- Inner end of a drone's detachable, wing-shaped arm. It closes the hollow arm and lines it up on the fuselage.
- Datum: joint plane; distances aft from the leading edge, which has a 177 mm chord and 22.5 mm thickness there.
- Spar: carbon tube, 11.9 mm, at 51 mm, swept 16.8° forward; it passes through into the fuselage.
- Steel dowel, 4 x 24 mm, at 143 mm, parallel to the spar, standing out 10 mm.
- Electric plug, 18 x 7.5 x 16 mm, at 26 mm, same direction.
- Draw latch on top at 121 mm, with two thread-forming screws, 2.2 x 9.5 mm, that stand 9.1 and 13.5 mm outboard of the joint; it pulls up to 30 N.
- Arm skins, 1 mm ABS, start 16 mm outboard.
- Twist about the spar: 1 N m.
- -35 to +40 °C. Needed: 40 a year.

Three slanted sockets in a thin aerofoil shell would need several cores in a mould. Sintered PA12 gives them in one piece, and at 40 a year no tool would pay.

The outer band is 16 mm wide and carries on the arm's outline. From there a 10 mm spigot, set in by skin and glue line, goes inside both skins. The body is hollow behind a 2 mm face, with walls of 2.5 mm in the band and 1.3 mm in the spigot, and a slot in the face saves weight.

The spar is bonded over 22 mm in a boss of 18.2 mm. The dowel sits 14 mm deep. It lies 88 mm from the spar, measured square to both, so 1 N m of twist puts only 11 N on it. The plug's pocket is widened at its mouth to make room for the socket's nose.

Under the latch a solid pad, 10.5 mm deep, gives its two screws 9.5 mm pilot holes.

CAD program (CadQuery, mm):

```python
"""Port arm root. x runs outboard, with the joint plane at 64; y runs aft, with the leading edge at -2.8 there; z is up."""

import math
import cadquery as cq

BOND = 0.2  # glue line
SEAM = BOND / 2
ARM_ROWS = [(35, 3, 200, 11.5, 11.5), (70, -4, 173, 11, 11), (110, -12, 148, 10.5, 10.5), (170, -22, 121, 9.5, 9.5),
            (280, -44, 93, 8.5, 8.5), (410, -75, 57, 7.5, 7.5)]
FOIL_SKIN = 1.0
TRAILING_EDGE = 0.6  # half its thickness


def through(rows, x):
    """The row at x, on curves that pass through all the rows and never overshoot them."""
    i = min(max(sum(r[0] <= x for r in rows) - 1, 0), len(rows) - 2)
    step = rows[i + 1][0] - rows[i][0]
    t, out = (x - rows[i][0]) / step, []
    for c in range(1, len(rows[0])):
        rates = [(b[c] - a[c]) / (b[0] - a[0]) for a, b in zip(rows, rows[1:])]
        slopes = [rates[0], *(2 * p * q / (p + q) if p * q > 0 else 0 for p, q in zip(rates, rates[1:])), rates[-1]]
        out.append((1 + 2 * t) * (1 - t) ** 2 * rows[i][c] + t * t * (3 - 2 * t) * rows[i + 1][c]
                   + t * (1 - t) * step * ((1 - t) * slopes[i] - t * slopes[i + 1]))
    return out


def curve(points):
    return cq.Edge.makeSpline(points, parameters=[float(k) for k in range(len(points))], scale=False)


def foil_z(u, height):
    """Height of a four-digit aerofoil at the share u of its chord."""
    u = min(max(u, 0), 1)
    return 10 * height * (0.2969 * math.sqrt(u) - 0.126 * u - 0.3516 * u ** 2 + 0.2843 * u ** 3 - 0.1036 * u ** 4) + TRAILING_EDGE * u


def foil_side(rows, x, side, inset=0.0):
    """Points from leading to trailing edge on the upper (1) or lower (-1) face; with inset, on the inside of a skin that thick."""
    lead, chord, *heights = through(rows, x)
    height = heights[side < 0]
    turns = [math.pi * k / 16 for k in range(17)]

    def z(y):
        return min(foil_z((y + inset * math.cos(t)) / chord, height) - inset * math.sin(t) for t in turns)

    def runs_out(inner, outer):
        for _ in range(24):
            middle = (inner + outer) / 2
            inner, outer = (middle, outer) if z(middle) > 0 else (inner, middle)
        return inner

    first, last = (runs_out(0.3 * chord, 0), runs_out(0.3 * chord, chord)) if inset else (0, chord)
    places = [first + (last - first) * (1 - math.cos(t / 2)) for t in turns]
    return [cq.Vector(x, lead + y, side * z(y)) for y in places]


def foil_section(rows, x, inset=0.0):
    upper, lower = foil_side(rows, x, 1, inset), foil_side(rows, x, -1, inset)
    if not inset:
        return cq.Wire.assembleEdges([curve(lower[::-1] + upper[1:]), cq.Edge.makeLine(upper[-1], lower[-1])])
    upper, lower = upper[1:-1], lower[1:-1]
    return cq.Wire.assembleEdges([curve(upper), cq.Edge.makeLine(upper[-1], lower[-1]),
                                  curve(lower[::-1]), cq.Edge.makeLine(lower[0], upper[0])])


def spaced(first, last, count):
    return [first + (last - first) * k / (count - 1) for k in range(count)]


def foil(rows, stations, inset=0.0):
    """A length of arm or wing as a solid; with inset, what fits inside its skins."""
    return cq.Workplane(obj=cq.Solid.makeLoft([foil_section(rows, x, inset) for x in stations]))


def bore(plane, diameter, below, above):
    """A round bar on the plane's z axis."""
    return cq.Workplane(plane).workplane(offset=-below).circle(diameter / 2).extrude(below + above)


ARM_JOINT = 64
ROOT_BAND = 16
SPIGOT = 10
ARM_SKIN_FROM = ARM_JOINT + ROOT_BAND
ARM_SPAR_D = 12
ARM_SPAR_Y = 48
ARM_SWEEP = 16.8
ARM_WAY = cq.Vector(math.cos(math.radians(ARM_SWEEP)), -math.sin(math.radians(ARM_SWEEP)), 0)
ARM_PLUG_Y, ARM_PLUG, ARM_DOWEL_Y = 23, (18, 7.5), 140
DOWEL_D = 4
ARM_DOWEL_IN = 14
SOCKET_ROOM = 0.7
ARM_LATCH_Y = 118
LATCH_SCREWS = (9.1, 13.5)  # the two of the base
PILOT = 1.7


def arm_plane(y_at_joint=ARM_SPAR_Y):
    """Square to the spar at the joint, with z outboard."""
    return cq.Plane((ARM_JOINT, y_at_joint, 0), cq.Vector(0, 0, 1).cross(ARM_WAY), ARM_WAY)


def latch_place(rows, joint, y):
    """The plane of the latch, tangent to the upper face and just above it."""
    lead, chord, height, _ = through(rows, joint)

    def z(at):
        return foil_z((at - lead) / chord, height)

    return cq.Plane((joint, y, z(y) + 0.6), (1, 0, 0), (0, -(z(y + 1) - z(y - 1)) / 2, 1))


ARM_LATCH = latch_place(ARM_ROWS, ARM_JOINT, ARM_LATCH_Y)


def latch_pad(place, length):
    """The flat that a latch or its keeper is screwed to."""
    return cq.Workplane(place).center(length / 2, 0).rect(length, 7.2).extrude(-10.5)


def latch_pilots(place, screws):
    return cq.Workplane(place).workplane(offset=1).pushPoints([(x, 0) for x in screws]).circle(PILOT / 2).extrude(-10.5)


def arm_plug_way(first, last, more):
    """The passage of the root plug along the spar, wider than the plug by more."""
    return (cq.Workplane(arm_plane(ARM_PLUG_Y)).workplane(offset=first)
            .slot2D(ARM_PLUG[0] + more, ARM_PLUG[1] + more).extrude(last - first))


def make_arm_root():
    # Its spigot goes into the skins; it carries latch, dowel and plug
    face, end = ARM_JOINT, ARM_SKIN_FROM + SPIGOT
    root = (
        foil(ARM_ROWS, spaced(face, ARM_SKIN_FROM - SEAM, 3))
        .union(foil(ARM_ROWS, spaced(ARM_SKIN_FROM - 2, end, 3), FOIL_SKIN + BOND))
        .cut(foil(ARM_ROWS, spaced(face + 2, end + 1, 4), 2.5))
    )
    bosses = [bore(arm_plane(), ARM_SPAR_D + 6.2, 4, 22), bore(arm_plane(ARM_DOWEL_Y), 7.5, 4, 15.5), arm_plug_way(-5, 12, 4)]
    room = cq.Workplane("XY", origin=(face + 1, -50, -20)).box(end - face - 1, 300, 40, centered=False)
    for boss in bosses:
        root = root.union(boss.intersect(room))
    root = root.union(latch_pad(ARM_LATCH, ROOT_BAND - SEAM))
    return (
        root
        .cut(cq.Workplane("YZ", origin=(face - 1, 86, 0)).slot2D(44, 9).extrude(4))
        .cut(bore(arm_plane(), ARM_SPAR_D + BOND, 6, 30))
        .cut(bore(arm_plane(ARM_DOWEL_Y), DOWEL_D + BOND, 6, ARM_DOWEL_IN))
        .cut(arm_plug_way(-6, 18, BOND))
        .cut(latch_pilots(ARM_LATCH, LATCH_SCREWS))
        .cut(arm_plug_way(-6, 0, 2 * SOCKET_ROOM))  # room for the socket's nose
    )


result = make_arm_root()
```
